Design the spring that makes a switch snap. Two are used, one each side of a sliding rod, so 400,000 a year. Each is squeezed between a notch in the rod and the edge of a window in a contact strip, and throws the strip across when the notch passes it.

Datum: the notch's bottom at rest, x along the rod's travel. The strip's edge is at x = 1.0, y = 6.2. The rod moves 2.4 mm in x; the strip jumps back 0.7 mm. So the distance between the two ends varies from 6.20 to 6.55 mm. The strip is 0.6 thick and its window 4.2 wide. The notch lets the spring leave at 35 degrees to x.

Thrust: 2 to 4 N at the shortest distance, and at least 1 N at the longest. It must not slip off the strip's edge. It carries no current.

The ends come only 0.35 mm closer and further, so I want a soft spring that is well squeezed all the time: a bowed leaf. As it carries no current, hard stainless strip does the job and costs less than beryllium copper.

The strip is 0.12 x 4, which fits the 4.2 window. It bows through 110 degrees in two equal bends, which share the strain better than one sharp one. It leaves the die more open than it sits. I estimate 2.9 N at the shortest distance and 1.6 N at the longest, to be confirmed on samples.

The foot is a plain edge that rocks in the notch. The other end is a fork. Two prongs, 1.2 wide, bear on the edge of the strip's window and reach 0.41 past the bearing line. Between them an ear 1 mm wide is bent square and lies against the other edge, so the spring can rock but not slide off. The bends run across the grain, so that the hard strip doesn't crack.

The model, in CadQuery:

```python
"""Snap spring. Its foot stands in the rod's notch; two prongs rock on one edge of the bridge's window, and an ear on the other edge keeps them there.
Both ends get a dab of silicone-free contact grease at assembly.
Drawn as it sits at rest, not as it leaves the die. The origin is the notch's bottom; Y runs along the foot, turned 35 degrees from the rod's travel toward the window's edge, and X runs across the leaf."""

from math import cos, radians, sin, tan
import cadquery as cq

BRIDGE_T = 0.6
PIVOT_Y = 7.3
TRIP = 1
NOTCH_Y = 1.1
LEAF_T, LEAF_W, LEAF_R, LEAF_ANGLE, LEAF_BOW, LEAF_CUT, LEAF_FOOT = 0.12, 4, 1.5, 35, 110, 2, 0.1  # the bow is two like bends
PRONG, EAR_W, EAR_R, EAR_SLOT = 0.9, 1, 0.5, 0.3
LEAF_REACH = TRIP * cos(radians(LEAF_ANGLE)) + (PIVOT_Y - NOTCH_Y) * sin(radians(LEAF_ANGLE))
LEAF_RISE = (PIVOT_Y - NOTCH_Y) * cos(radians(LEAF_ANGLE)) - TRIP * sin(radians(LEAF_ANGLE)) + LEAF_T / 2
FORK_X = LEAF_REACH - LEAF_RISE / tan(radians(LEAF_BOW))
FORK_Y = LEAF_RISE / sin(radians(LEAF_BOW)) + BRIDGE_T * cos(radians(LEAF_ANGLE + LEAF_BOW))
FORK_DEPTH = PRONG + EAR_R + LEAF_T + 0.2


def polar(r, angle):
    return r * cos(radians(angle)), r * sin(radians(angle))


# straight lengths between the bends, and the chords of the bends
setback = (LEAF_R + LEAF_T) * tan(radians(LEAF_BOW / 4))
middle = 2 * LEAF_CUT * cos(radians(LEAF_BOW / 2)) - 2 * setback
tip = FORK_Y + PRONG - LEAF_CUT - setback
outer = 2 * (LEAF_R + LEAF_T) * sin(radians(LEAF_BOW / 4))
inner = 2 * LEAF_R * sin(radians(LEAF_BOW / 4))

bow = (
    cq.Workplane("YZ", origin=(-LEAF_W / 2, 0, 0))
    .moveTo(LEAF_FOOT, -LEAF_T / 2)
    .hLineTo(FORK_X - LEAF_CUT - setback)
    .tangentArcPoint(polar(outer, LEAF_BOW / 4))
    .polarLine(middle, LEAF_BOW / 2)
    .tangentArcPoint(polar(outer, LEAF_BOW * 3 / 4))
    .polarLine(tip, LEAF_BOW)
    .polarLine(LEAF_T, LEAF_BOW + 90)
    .polarLine(tip, LEAF_BOW + 180)
    .tangentArcPoint(polar(-inner, LEAF_BOW * 3 / 4))
    .polarLine(middle, LEAF_BOW / 2 + 180)
    .tangentArcPoint(polar(-inner, LEAF_BOW / 4))
    .hLineTo(LEAF_FOOT)
    .close()
    .extrude(LEAF_W)
)

# local y runs up the prongs, local z across the leaf
fork = cq.Plane(
    origin=(0, FORK_X, -LEAF_T / 2),
    xDir=(0, sin(radians(LEAF_BOW)), -cos(radians(LEAF_BOW))),
    normal=(1, 0, 0),
)
slot = (
    cq.Workplane(fork)
    .center(0, FORK_Y + PRONG - FORK_DEPTH / 2)
    .box(1, FORK_DEPTH, EAR_W + 2 * EAR_SLOT)
)
ear = (
    cq.Workplane(fork)
    .workplane(offset=-EAR_W / 2)
    .moveTo(-LEAF_T, FORK_Y + PRONG - FORK_DEPTH)
    .vLineTo(FORK_Y - EAR_R - LEAF_T)
    .tangentArcPoint((EAR_R + LEAF_T, EAR_R + LEAF_T))
    .hLineTo(PRONG)
    .vLine(-LEAF_T)
    .hLineTo(EAR_R)
    .tangentArcPoint((-EAR_R, -EAR_R))
    .vLineTo(FORK_Y + PRONG - FORK_DEPTH)
    .close()
    .extrude(EAR_W)
)

result = bow.cut(slot).union(ear)
```
